The avionics in a cargo drone's nose need a cover against rain and hose jets. The units are sealed themselves, and the bay round them is open and drains. Origin on the ground under the aircraft's middle, y to the nose, z up.

It stands on a deck at z = 640 and, at the rear, on a plate at z = 712, both with seals squeezed to 2 mm. Below z = 714, frame and arm hinges fill the space behind a line through (±111, 346), (±151, 381) and (±215, 426). Posts 90 mm high, with M4 studs on top, stand on the deck at (±126, 378) and (±66, 420).

A 77 GHz radar, 64 mm wide, looks forward from y = 441, between z = 645 and 689. On top go two rod antennas with M6 studs at (±138, 366) and a 61 mm drum antenna with an M12 stud at (0, 412).

Propeller tips sweep circles of 711 mm radius round (±782, 752) at z = 750. We build 200 a year.

Radar and antennas rule out metal, and the posts need solid bosses, so the hood is moulded in PC-ABS with a nominal 2.5 mm wall, which thins to about 1.6 mm at the foot of the sloping shoulders. Its sides lean inward as they rise, which lets it leave the mould.

The propeller circles shape the shoulders. Up to z = 706 the sides are nearly upright. Above that they fall inward, so the tips pass about 35 mm over them. The nose in the middle lies outside the circles and rises to z = 762 for the drum antenna, with an ear on each side to guard its base. Raised round seats carry the rod antennas.

Four 9.5 mm bosses end at z = 730 on the posts and have holes for threaded inserts, so no screw pierces the top. The rear is cut away below z = 714 for frame and hinges, with a baffle beside each hinge. A small notch under the nose lets the hood breathe. Through it, and through the gaps between baffles and hinges, a hose jet can still drive water in, so the hood does not replace the units' own seals.

The part in build123d (millimetres):

```python
"""Front hood."""

from build123d import *

ARM_ANGLE = 35
FRAME_Z = 675
CLEARANCE = {3: 3.4, 4: 4.5, 5: 5.5, 6: 6.6, 8: 8.5}
TUBE_H = 70
PLATE_T = 2
DECK_Z, PLATE_Z = FRAME_Z - TUBE_H / 2, FRAME_Z + TUBE_H / 2  # the frame's underside and top
OVER_Z = PLATE_Z + PLATE_T
HOOD_WALL = 2.5
HOOD_START = 335
GASKET_SQUEEZED = 2
HOOD_Z, HOOD_LIP_Z = DECK_Z + GASKET_SQUEEZED, OVER_Z + GASKET_SQUEEZED  # on the squeezed seals of deck and plate
FRONT_HOOD = [(HOOD_Z, [(172, HOOD_START), (172, 408), (144, 447)]), (706, [(171, HOOD_START + 1), (171, 405), (143, 445)]), (736, [(158, HOOD_START + 2), (158, 358), (114, 441)]),
              (747, [(148, HOOD_START + 7), (148, 356), (108, 428)])]
FRONT_NOSE = [(HOOD_Z, [(62, 372), (62, 452), (50, 474)]), (752, [(56, 374), (56, 448), (45, 472)]), (762, [(52, 378), (52, 444), (42, 464)])]
HOOD_CLEAR = [(215, 280), (215, 426), (151, 381), (139, 370), (111, 346)]  # room for frame and hinges
FRONT_POSTS = [(126, 378), (66, 420)]
POST_L = (90, 70)
BOSS_D = 9.5
BAFFLE_AT = (162, 392)
DRUM_Y = 412
ROD_X = 138
ROD_Y = 366
ROD_Z = 757
ROD_SEAT_Z = 728
EAR_X = 40
EAR_TOP = 776
UP = (Align.CENTER, Align.CENTER, Align.MIN)


def both_sides(half):
    """A closed outline from its right half."""
    return [*half, *[(-x, y) for x, y in reversed(half)]]


def mirrored(points):
    return [(s * x, y) for x, y in points for s in (-1, 1)]


def reflected(place, side, end):
    """A place at the front right, carried to another corner."""
    plane, flip = Plane(place), lambda v: (side * v.X, end * v.Y, v.Z)
    return Location(Plane(flip(plane.origin), x_dir=flip(plane.x_dir), z_dir=flip(plane.z_dir)))


def inset(points, by, closed=True):
    """The outline moved inward; its corners run anticlockwise."""
    ways = [(Vector(after) - Vector(here)).normalized() for here, after in zip(points, [*points[1:], points[0]])]
    pairs = zip([ways[-1], *ways], ways) if closed else zip([ways[0], *ways], [*ways[:-1], ways[-2]])
    shifts = [Vector(-a.Y - b.Y, a.X + b.X) * (by / (1 + a.dot(b))) for a, b in pairs]
    return [(x + shift.X, y + shift.Y) for (x, y), shift in zip(points, shifts)]


def rounded(points, radius, z=0):
    face = Face(Wire.make_polygon([(x, y, z) for x, y in points]))
    return face.fillet_2d(radius, face.vertices())


def turned(profile):
    """A solid of revolution about Z from (radius, z) corners."""
    return Solid.revolve(Face(Wire.make_polygon([(r, 0, z) for r, z in profile])), 360, Axis.Z)


FRONT_RIM = [*FRONT_HOOD[0][1][1:], (FRONT_NOSE[0][1][1][0], FRONT_HOOD[0][1][-1][1]), *FRONT_NOSE[0][1][1:]]


def shell_body(rows, wall=0, radius=7, whole=False):
    """A faceted body through the rows; with a wall, the room inside it."""
    faces = []
    for k, (z, points) in enumerate(rows):
        z -= bool(wall) * (k == 0) + wall * (k == len(rows) - 1) + wall / 2 * (k == len(rows) - 2)
        faces.append(rounded(inset(points if whole else both_sides(points), wall), radius - wall, z).outer_wire())
    return Solid.make_loft(faces, ruled=True)


def wedge(place, height, foot, top):
    """A drafted block that stands on the place; foot and top: length and width."""
    return place * Solid.make_loft([Wire.make_rect(*foot), Wire.make_rect(*top, Plane.XY.offset(height))], ruled=True)


def hood(outside, inside, posts, seat, ceilings):
    """Hollows the outside, and gives it its bosses, the baffles beside the hinges and the way to the frame."""
    with BuildPart() as room:
        add(inside)
        add([wedge(reflected(Pos(*BAFFLE_AT, DECK_Z - 2) * Rot(0, 0, ARM_ANGLE), side, 1), 110, (22, 1.4), (25, 3.6)) for side in (-1, 1)], mode=Mode.SUBTRACT)
        with Locations(*[(x, y, seat) for x, y in mirrored(posts)]):
            Cone(BOSS_D / 2, BOSS_D / 2 + 0.4, 30, align=UP, mode=Mode.SUBTRACT)
    clear = [Wire.make_polygon([(x, y, z) for x, y in inset(both_sides(HOOD_CLEAR), -by)]) for z, by in ((DECK_Z, 1.2), (HOOD_LIP_Z, 0))]
    with BuildPart() as shell:
        add(outside)
        add([Solid.make_loft(clear, ruled=True), room.part], mode=Mode.SUBTRACT)
        for post, ceiling in zip(posts, ceilings):
            with Locations(*[(x, y, seat) for x, y in mirrored([post])]):
                add(turned([(0, 0), (2.5, 0), (2.5, 8), (2.25, ceiling - HOOD_WALL - seat), (0, ceiling - HOOD_WALL - seat)]), mode=Mode.SUBTRACT)
    return shell.part


def front_body(wall=0):
    """With the nose, the seats of the rod antennas, and the ears that guard the drum antenna."""
    top = FRONT_NOSE[-1][0]
    with BuildPart() as body:
        add([shell_body(FRONT_HOOD, wall), shell_body(FRONT_NOSE, wall)])
        with Locations(*mirrored([(ROD_X, ROD_Y)])):
            add(turned([(0, ROD_SEAT_Z - wall), (15 - wall, ROD_SEAT_Z - wall), (14.5 - wall, ROD_Z - 4 - wall / 2), (11 - wall / 2, ROD_Z - wall), (0, ROD_Z - wall)]))
        add([wedge(Pos(x, DRUM_Y, top - 1 - wall), EAR_TOP - top + 1, (11 - 2 * wall, 56 - 2 * wall), (7.5 - 2 * wall, 17 - 2 * wall)) for x in (-EAR_X, EAR_X)])
    return body.part


with BuildPart() as front:
    add(hood(front_body(), front_body(HOOD_WALL), FRONT_POSTS, DECK_Z + POST_L[0], 2 * [FRONT_HOOD[-1][0]]))
    with Locations(*[(x, y, ROD_Z) for x, y in mirrored([(ROD_X, ROD_Y)])]):
        Hole(CLEARANCE[6] / 2, 2 * HOOD_WALL)
    with Locations((0, DRUM_Y, FRONT_NOSE[-1][0])):
        Hole(12.5 / 2, 2 * HOOD_WALL)
    add(wedge(Pos(0, FRONT_RIM[-1][1], DECK_Z), 8, (6, 12), (5, 12)), mode=Mode.SUBTRACT)  # breather

result = front.part
```
